Tools on our robot arm are changed by remote control. Two pins under the arm's plate find the tool's plate, and this is the smaller one.

Heights count from the underside of the arm's plate, which is 15.9 mm thick with a 16 mm hole for the pin. When docked, the tool's plate has its top 30 mm below, is also 15.9 mm thick, and has a 20 mm bore. The pins are 264 mm apart.

The tool may arrive 4 mm off to any side. It must be centred before it is within 28 mm of its docked height, because its latch blocks then enter their locks. The arm can twist the tool with 420 N m; assume that the pins take it all. The pin's fastening must be within reach from above the arm's plate. Dust and wet are usual. Four a year.

The pin catches the tool first and guides it after that. Its end tapers over 12 mm from 19.7 to 11.7 mm. In a 20 mm bore that accepts an error of 4.15 mm. The full diameter begins 62.9 mm down, so the plate is centred while the tool is still 33 mm low, 5 mm before the latch blocks arrive.

A collar, 30 mm in diameter and 29 mm long, bears under the arm's plate and ends 1 mm above the docked tool, so it never holds the tool off. Above it a 15.96 mm spigot fits the hole and stays 0.9 mm below the plate's top. An M6 thread in its end takes a screw and washer from above, which clamp the plate against the collar.

The twist puts 1.6 kN on each pin, 38 mm below the plate. That bends the spigot to about 155 MPa, so 42CrMo4 as sold is strong enough. The pin is turned from bar.

The model, in CadQuery:

```python
"""Guide pin."""

import cadquery as cq

T16 = 15.88
PITCH = {4: 0.7, 5: 0.8, 6: 1, 8: 1.25, 10: 1.5, 12: 1.75, 16: 2, 20: 2.5}
PIN_PLAY = 0.04
CHANGER_GAP = 30
GUIDE_SEAT = 16
GUIDE_BORES = (20, 24)
GUIDE_OUT = 30


def tap(body, d, depth):
    """Blind threads, with the core hole three pitches deeper."""
    body = body.faces(">Z").workplane().hole(d, depth)
    return body.faces(">Z").workplane().hole(round(d - PITCH[d], 1), depth + 3 * PITCH[d])


def lathe(*profile):
    """Revolves a profile of (radius, z) about z."""
    return cq.Workplane("XZ").polyline(profile).close().revolve(360, (0, 0, 0), (0, 1, 0))


def guide_profile(bore):
    seat, collar, r = (GUIDE_SEAT - PIN_PLAY) / 2, 1 - CHANGER_GAP, (bore - 0.3) / 2
    end, top = collar - T16 - GUIDE_OUT, T16 - 0.9
    return [(0, end), (r - 4, end), (r, end + 12), (r, collar), (15, collar), (15, 0), (seat, 0), (seat, top - 0.6), (seat - 0.6, top), (0, top)]


bore = GUIDE_BORES[0]

pin = lathe(*guide_profile(bore))
pin = tap(pin, 6, 15)

result = pin
```
